Wire wound on a motor tooth must not touch the sharp ends of its steel stack. This part covers one end; the same part serves both ends of nine teeth, 144,000 a year. Heights are from the stack's end face, radii from the shaft axis.

- Tooth 5.2 mm wide; the slot runs from radius 16 to 21.5 mm; neighbours stand every 40 degrees
- 90 turns of 0.335 mm wire build up 2.9 mm and must be held on both sides
- Slot paper, 0.13 mm thick, stands 1.5 mm out of the slot and must be overlapped
- A 1 mm hole in the stack at radius 23.4 mm is free for locating
- A circuit board, 1.6 mm thick, rests at 5.5 mm, with a 1.3 mm hole at radius 22.15 mm
- Winding up to 155 °C, soldering close by, then potting in resin

Heat from winding and soldering rules out ordinary polyamide, so I mould it in PPS-GF40.

A bridge as wide as the tooth carries the wire. It is 2.3 mm high: 1.5 mm to lap the paper, then a 0.8 mm radius that the wire can bend round. The coil adds 2.9 mm, so it ends at 5.2 mm, inside walls 5.5 mm high. The board rests mainly on the outer wall. The inner one is 10.4 mm wide and 0.9 mm thick, which leaves about 0.3 mm to the sector's edge on each side; the outer one is 12 by 1.3 mm.

The locating hole lies outside the outer wall, so a heel 1.3 mm thick reaches out to it and carries a tapered stud, 0.95 mm at its root and 2 mm long. A 1.1 mm post passes through the board and stands 0.8 mm above it. The walls have half a degree of draft, and the tool parts at the face that stands on the stack.

The part in FreeCAD (millimetres):

```python
"""Insulator. An end cap, on the stack's end at z = 0; it is flush with the slots, and its stud and the papers' ends locate it."""

import math
import FreeCAD as App
import Part
from FreeCAD import Vector

DRAFT = 2
TOOTH_W = 5.2
SLOT_IN = 16
SLOT_OUT = 21.5
STUD_AT, STUD_HOLE, STUD_PLAY, STUD_L = 23.4, 1, 0.05, 2  # each insulator's stud stands in a hole through the pack, where the flux divides
PAPER_LAP = 1.5
INNER_WALL_W, INNER_WALL_T, OUTER_WALL_W, OUTER_WALL_T, WALL_H, WALL_DRAFT = 10.4, 0.9, 12, 1.3, 5.5, 0.5
BRIDGE_R, HEEL_W, HEEL_T, HEEL_END = 0.8, 2.4, 1.3, 24.1
BRIDGE_T = PAPER_LAP + BRIDGE_R
POST_AT = 22.15
POST_D = 1.1
POST_H = 2.4


def tan(angle):
    return math.tan(math.radians(angle))


def coil_wall(width, thickness, y):
    inset = WALL_H * tan(WALL_DRAFT)
    # the wedge narrows along +y, and is then stood up along +z
    wall = Part.makeWedge(
        -width / 2, 0, -y - thickness, -y - thickness + inset, -width / 2 + inset,
        width / 2, WALL_H, -y, -y - inset, width / 2 - inset,
    )
    return wall.rotated(Vector(0, 0, 0), Vector(1, 0, 0), 90)


inner_wall = coil_wall(INNER_WALL_W, INNER_WALL_T, SLOT_IN - INNER_WALL_T)
outer_wall = coil_wall(OUTER_WALL_W, OUTER_WALL_T, SLOT_OUT)

stud_heel = Part.makeBox(HEEL_W, HEEL_END - POST_AT, HEEL_T, Vector(-HEEL_W / 2, POST_AT, 0))

bridge = Part.makeBox(
    TOOTH_W, SLOT_OUT - SLOT_IN + INNER_WALL_T, BRIDGE_T,
    Vector(-TOOTH_W / 2, SLOT_IN - INNER_WALL_T / 2, 0),
)
top_sides = [
    e for e in bridge.Edges
    if abs(e.CenterOfMass.z - BRIDGE_T) < 1e-6 and abs(abs(e.CenterOfMass.x) - TOOTH_W / 2) < 1e-6
]
bridge = bridge.makeFillet(BRIDGE_R, top_sides)

stud_r = (STUD_HOLE - STUD_PLAY) / 2
stud = Part.makeCone(stud_r - STUD_L * tan(DRAFT), stud_r, STUD_L, Vector(0, STUD_AT, -STUD_L))
post = Part.makeCone(POST_D / 2, POST_D / 2 - POST_H * tan(DRAFT), POST_H, Vector(0, POST_AT, WALL_H))

result = inner_wall.multiFuse([outer_wall, bridge, stud_heel, stud, post]).removeSplitter()
Part.show(result)
```
